This is the curved front wall of a round 3.1 kg cleaning robot that runs into furniture at 0.3 m/s. Radii are from the robot's centre, heights from the wall's foot.

- It covers the front half and moves back 4 mm. Fixed parts inside reach a radius of 166.6 mm at the front, with notches back to 160.2 mm at the screws named below.
- A strip is screwed on from below at radius 169.3 mm, at 10.7, 28, 47.5, 67 and 85.3 degrees to each side, with 2.2 mm thread-forming screws. Its lip stands outside at radius 174.3 mm, up to 8 mm high.
- A cap is joined on at 43.7 mm. Its tongue reaches 1.9 mm down, out to radius 172 mm.
- A dark pane, 282 mm wide and 30 mm high, is centred at the front at height 24.7 mm. An oval one, 24 by 30 mm, is on the right, 41 mm ahead of the centre.
- White, visible, 20,000 a year.

A hit at full speed carries ½ × 3.1 × 0.3² = 0.14 J, which a plain ABS wall can take. ABS also gives a good white surface and joins well to a cap.

The wall is a half ring. Its inner radius is 170.8 mm at the foot, so 0.2 mm remains to the fixed parts after 4 mm of travel. Both faces lean for draft, which makes it 3.4 mm thick at the foot, where the screws pull, and 2.1 mm at the top.

Ten bosses, 7 mm tall, stand against the inside at the screw places, with holes right through. These holes are 1.75 mm wide at the foot, where the screws enter, and narrow to 1.58 mm at the top, so the mould's pins for them pull out downwards. Tapered the other way, they would be only 1.58 mm wide at the foot, which is tight for a 2.2 mm screw in ABS and may split the boss. At the top, a step 2 mm deep on the inside takes the cap's tongue and leaves a 1.3 mm outer lip to hide the joint.

The front opening narrows forwards, so a slide inside the wall can form it. The oval one runs straight out to the side, for a slide from outside. A small upright land at the front of the foot takes the gate, where the strip's lip hides it.

The part in CadQuery (millimetres):

```python
"""Bumper. x is forward, y to the left, z up from the floor; the wall's foot is at z = 20.3."""

import math
import cadquery as cq

SIDES = (1, -1)  # left, right
DRAFT, PIN_DRAFT, BOSS_DRAFT = 0.6, 0.7, 1
SMALL_PILOT = 1.75
RIM_R, SEAM_R = 174.2, 173.4
SEAM = 64
TOP = 80
BUMPER_FOOT = 20.3
BUMPER_IN_R = 170.8
BUMPER_END = [(-3.3, 159), (-7.4, 178)]
WINDOW_Z = 45
WINDOW_H = 30
WINDOW_W = 282
OVAL_X, OVAL_W, OVAL_R = 41.2, 24, 11
STRIP_ANGLES = [s * a for a in (10.7, 28, 47.5, 67, 85.3) for s in SIDES]
STRIP_SCREW_R = 169.3
STRIP_BOSS_D, STRIP_BOSS_H = 5, 7


def polar(r, angle):
    return r * math.cos(math.radians(angle)), r * math.sin(math.radians(angle))


def turned(*profile, arc=(0, 360)):
    """The profile (r, z), revolved about z."""
    solid = cq.Workplane("XZ").polyline(profile).close().revolve(arc[1] - arc[0], (0, 0, 0), (0, 1, 0))
    return solid.rotate((0, 0, 0), (0, 0, 1), arc[0])


def half_plan(end, far):
    """All that lies ahead of the two slanted lines at which the bumper ends."""
    half = [*end, (far, end[-1][1])]
    return half + [(x, -y) for x, y in half[::-1]]


def front_opening():
    """It narrows forwards, and has its true size where its ends meet the bumper's face."""
    g = 140 * math.tan(math.radians(DRAFT))
    window = cq.Sketch().rect(WINDOW_W + 2 * g, WINDOW_H + 2 * (g + 0.3)).vertices().fillet(2.5 + g)
    return cq.Workplane("YZ", origin=(-40, 0, WINDOW_Z)).placeSketch(window).extrude(216, taper=DRAFT)


def oval_opening():
    oval = cq.Sketch().rect(OVAL_W, WINDOW_H).vertices().fillet(OVAL_R)
    return cq.Workplane("XZ", origin=(OVAL_X, -159, WINDOW_Z)).placeSketch(oval).extrude(41)


wall = turned((BUMPER_IN_R, BUMPER_FOOT), (RIM_R, BUMPER_FOOT), (SEAM_R, SEAM), (BUMPER_IN_R + 0.5, SEAM))
ahead = (
    cq.Workplane("XY", origin=(0, 0, BUMPER_FOOT))
    .polyline(half_plan(BUMPER_END, 180))
    .close()
    .extrude(TOP - BUMPER_FOOT, taper=DRAFT)
)

# land for the gate, under the strip
land = turned(
    (RIM_R - 1, BUMPER_FOOT),
    (RIM_R, BUMPER_FOOT),
    (RIM_R, BUMPER_FOOT + 2.9),
    (RIM_R - 1, BUMPER_FOOT + 2.9),
    arc=(-2, 2),
)

seam_recess = cq.Workplane("XY", origin=(0, 0, SEAM - 2)).circle(172.1).extrude(2)

# Screw bosses, with pilot holes from the foot, where the screws enter.
strip_screws = cq.Workplane("XY", origin=(0, 0, BUMPER_FOOT)).pushPoints(
    [polar(STRIP_SCREW_R, a) for a in STRIP_ANGLES]
)
bosses = strip_screws.circle(
    STRIP_BOSS_D / 2 + STRIP_BOSS_H * math.tan(math.radians(BOSS_DRAFT))
).extrude(STRIP_BOSS_H, taper=BOSS_DRAFT)
pilot_holes = strip_screws.circle(SMALL_PILOT / 2).extrude(STRIP_BOSS_H, taper=PIN_DRAFT)

result = (
    wall.intersect(ahead)
    .union(land)
    .cut(seam_recess)
    .cut(front_opening())
    .cut(oval_opening())
    .union(bosses)
    .cut(pilot_holes)
)
```
